- Middle of a fanless 750 W servo motor: holds the stator and carries its heat to the air.
- Stator: 74.08 mm across, stack 64 mm long, winding heads 10 mm beyond each end. Peak torque 5.7 Nm.
- Datum: the lower end face and the motor's axis.
- Lower flange: spigot 73 mm across, 3 mm long. Inside it a bearing hub rises 8 mm above the datum, under the winding.
- Upper shield: spigot 74 mm across, reaching 3 mm in.
- Both end faces press on O-rings lying between 75 and 79 mm diameter.
- Four M4 tie bolts run from end to end at (±30, ±30).
- A finned housing stands 47 mm in front of the axis.
- Splashed water and dust. 4,000 a year.

The section is the same from end to end, so it is extruded in 6063, sawn and faced. The die also gives the four 4.5 mm bolt holes, the fluted corners and eight cooling grooves a side, each 2 mm deep, at no cost per piece.

Stacking the contents gives the length. 8 mm of hub, 2 of air, 10 of winding, 64 of stack, 10 of winding, 3 of air and 3 of spigot make 100 mm.

A die holds a hole this wide only to some tenths of a millimetre, too loosely for the lower flange's spigot, which centres the rotor. So the hole is extruded at Ø71 and bored from the top in one clamping: to Ø73 H7 right through, then to Ø74 down to 20 mm above the lower end, so the stator lands on a step. The program draws the finished bores. The 0.08 mm shrink is ample when cold. At 80 K hotter aluminium opens about 0.07 mm more than steel, so retaining compound backs it up.

At 86 mm square the wall is 6 mm at the flats, and the front face stays 4 mm clear of the housing. The bolt holes start 40.2 mm from the axis, outside the O-rings.

CAD program (CadQuery, mm):

```python
"""Motor body."""

import cadquery as cq

CLEARANCE = {3: 3.4, 4: 4.5, 5: 5.5, 6: 6.6}
SIDES = (1, -1)
LEAD_IN = 0.5
MOTOR_FLANGE_T = 10
MOTOR_W = 86
MOTOR_FLAT = 53
FLUTE_R = 46.6
RIB_GROOVES, RIB_GROOVE_W, RIB_GROOVE_DEPTH = (10.5, 14.5, 18.5, 22.5), 2, 2
BODY_L = 100
BODY_BORE = 74
BODY_STEP = 73
TIE = 30
STACK_Z = 30


def motor_outline(length):
    """The motor's square with its cut corners."""
    return (
        cq.Workplane("XY")
        .rect(MOTOR_W, MOTOR_W)
        .extrude(length)
        .edges("|Z")
        .chamfer((MOTOR_W - MOTOR_FLAT) / 2)
        .edges("|Z")
        .fillet(1)
    )


def body_section(length):
    """The extruded section: fluted corners, eight grooves a side, four holes for the tie screws."""
    flute = 14
    flutes = cq.Workplane("XY").polarArray(FLUTE_R + flute, 45, 360, 4).circle(flute).extrude(length)
    grooves = (
        cq.Workplane("XY")
        .pushPoints([(s * u, MOTOR_W / 2) for u in RIB_GROOVES for s in SIDES])
        .slot2D(2 * RIB_GROOVE_DEPTH, RIB_GROOVE_W, 90)
        .extrude(length)
    )
    ties = cq.Workplane("XY").rarray(2 * TIE, 2 * TIE, 2, 2).circle(CLEARANCE[4] / 2).extrude(length)

    section = motor_outline(length).cut(flutes).cut(ties)
    for side in range(0, 360, 90):
        section = section.cut(grooves.rotate((0, 0, 0), (0, 0, 1), side))
    return section


def make_motor_body():
    step_z = STACK_Z - MOTOR_FLANGE_T  # the stator stops on this step
    bore = (
        cq.Workplane("XZ")
        .polyline([
            (0, 0),
            (BODY_STEP / 2 + LEAD_IN, 0),
            (BODY_STEP / 2, LEAD_IN),
            (BODY_STEP / 2, step_z),
            (BODY_BORE / 2, step_z),
            (BODY_BORE / 2, BODY_L - LEAD_IN),
            (BODY_BORE / 2 + LEAD_IN, BODY_L),
            (0, BODY_L),
        ])
        .close()
        .revolve(360, (0, 0, 0), (0, 1, 0))
    )
    return body_section(BODY_L).cut(bore)


result = make_motor_body()
```
